A hollow-shaft encoder rides on a motor's tail and must be kept from turning, yet be free to follow the shaft as it moves endways or tilts slightly. All positions are from the shaft's axis: the encoder offers three M2 threads at radius 14 and the motor three posts, 5 mm across with M2.5 screws through them, at radius 21, both sets at 90, 210 and 330 degrees, and the two sets of seats lie 0.3 mm apart, facing each other. A boss 22.6 mm across passes through the middle, a 51.5 mm bore surrounds the space, the encoder's angle must be adjustable by 5 degrees each way, and 20,000 motors a year each need one.

The 0.3 mm between the seats sets the thickness, so the link is a flat spring. Hard 301 stainless strip is blanked in one stroke and needs no heat treatment.

A ring, 23.4 mm inside and 33 mm outside, is screwed to the encoder. Three arms, 1.2 mm wide, run round at 21 mm radius from feet on the posts to spokes on the ring. Torque pulls or pushes along the arms, which is their stiff direction. Endways they bend: with about 24 mm free, each gives 12EI/L³ = 0.4 N/mm, so all three resist with little over 1 N/mm. Sideways the tether is stiff, so the shaft's tail has to run true.

The arms sweep 85 degrees, which leaves about 6 mm between each spoke and the next foot. The feet have curved slots, 2.7 mm wide, that give the 5 degrees each way.

CAD program (OpenSCAD, mm):

```openscad
/*
Tether. Three curved spring arms: stiff against turning, soft along the shaft, and 430 N/mm across it.
Dowel, rotor key, dog and flat bring electrical zero within 4 degrees; the slots trim it.
*/

$fn = 192;

SPACER_R = 21;
SPACER_AT = 90;
TETHER_T = 0.3;
TETHER_RING = [23.4, 33];
TETHER_ARM_W = 1.2;
TETHER_SWEEP = 85;
TETHER_FOOT_W = 5.2;
TETHER_SPOKE_W = 4.8;
TETHER_SET = 5;
TETHER_SCREW_R = 14;
M2 = [2.2, 1.6, 0.4];
M2_5 = [2.7, 2.05, 0.45];

function thirds(first) = [for (k = [0:2]) first + 120 * k];

function polar(r, angle) = r * [cos(angle), sin(angle)];

// Radial slots or ribs with round ends; r0 and r1 are the centres of the ends.
module stadium(r0, r1, width, angles) {
    for (angle = angles)
        rotate(angle)
            hull()
                for (r = [r0, r1])
                    translate([r, 0]) circle(d = width);
}

// Slot along an arc about the origin, with round ends centred at angles a0 and a1.
module slot_arc(r, a0, a1, width) {
    n = 48;
    w = width / 2;
    step = (a1 - a0) / n;
    polygon(concat(
        [for (i = [0:n]) polar(r + w, a0 + i * step)],
        [for (i = [1:n - 1]) polar(r, a1) + polar(w, a1 + 180 * i / n)],
        [for (i = [0:n]) polar(r - w, a1 - i * step)],
        [for (i = [1:n - 1]) polar(r, a0) + polar(w, a0 + 180 + 180 * i / n)]
    ));
}

module outline() {
    difference() {
        union() {
            circle(d = TETHER_RING[1]);
            for (foot = thirds(SPACER_AT)) {
                slot_arc(SPACER_R, foot, foot + TETHER_SWEEP, TETHER_ARM_W);
                slot_arc(SPACER_R, foot - TETHER_SET, foot + TETHER_SET, TETHER_FOOT_W);
            }
            stadium(TETHER_SCREW_R, SPACER_R - 1.5, TETHER_SPOKE_W, thirds(SPACER_AT + TETHER_SWEEP));
        }
        for (foot = thirds(SPACER_AT))
            slot_arc(SPACER_R, foot - TETHER_SET, foot + TETHER_SET, M2_5[0]);
        circle(d = TETHER_RING[0]);
        for (angle = thirds(SPACER_AT))
            rotate(angle) translate([TETHER_SCREW_R, 0]) circle(d = M2[0]);
    }
}

linear_extrude(height = TETHER_T) outline();
```
